Three short arms join each track frame of a 700 kg crawler to its chassis. 900 are needed a year.

- The arm bridges a gap of 40 mm between two flat, parallel, upright steel plates: the chassis side and the track frame's inner cheek.
- The cheek's top edge is 42 mm above the arm's axis.
- The chassis plate has an 8 mm hole on that axis.

Worst load on one arm:
- 320 Nm of bending in the upright plane at the chassis plate, from the machine's weight and the sideways scrub of a turn on the spot.
- 3.6 kN fore and aft, its third of the track tension when a stone pushes the idler back.

The arm works inside the track loop, among mud and stones, and is never taken off.

The load bends the arm in two planes, which suits a square tube. It is sawn from 60 x 60 x 3 mm S235, 40 mm long, with both ends square so that they meet the plates all round for welding.

With its rounded corners the section modulus is about 11,700 mm3. The upright bending gives 320 Nm / 11,700 mm3 = 27 MPa. The fore-and-aft force, with both ends held, adds 3.6 kN x 20 mm / 11,700 mm3 = 6 MPa. About 33 MPa in total leaves a wide margin for the welds and for shocks.

At 60 mm high the tube ends 12 mm below the cheek's top edge, which leaves room for the weld. The tube is closed at both ends once welded, so mud can't settle in it, and the 8 mm hole in the chassis plate lets the hot air out.

CAD program (CadQuery, mm):

```python
"""Outrigger. Drawn upright: its axis, level in the machine, is z here, and z = 0 meets the chassis plate."""

import cadquery as cq

TRACK_X = 265
BEAM_GAP = 100
BEAM_T = 4
BEAM_OUT = BEAM_GAP / 2 + BEAM_T
OUTRIGGER = (60, 3)
HULL_X = 165
HULL_T = 6
HULL_OUT = HULL_X + HULL_T


def box_section(w, h, wall, length):
    outer = cq.Workplane("XY").rect(w, h).extrude(length).edges("|Z").fillet(2 * wall)
    inner = (
        cq.Workplane("XY")
        .rect(w - 2 * wall, h - 2 * wall)
        .extrude(length)
        .edges("|Z")
        .fillet(wall)
    )
    return outer.cut(inner)


result = box_section(OUTRIGGER[0], OUTRIGGER[0], OUTRIGGER[1], TRACK_X - BEAM_OUT - HULL_OUT)
```
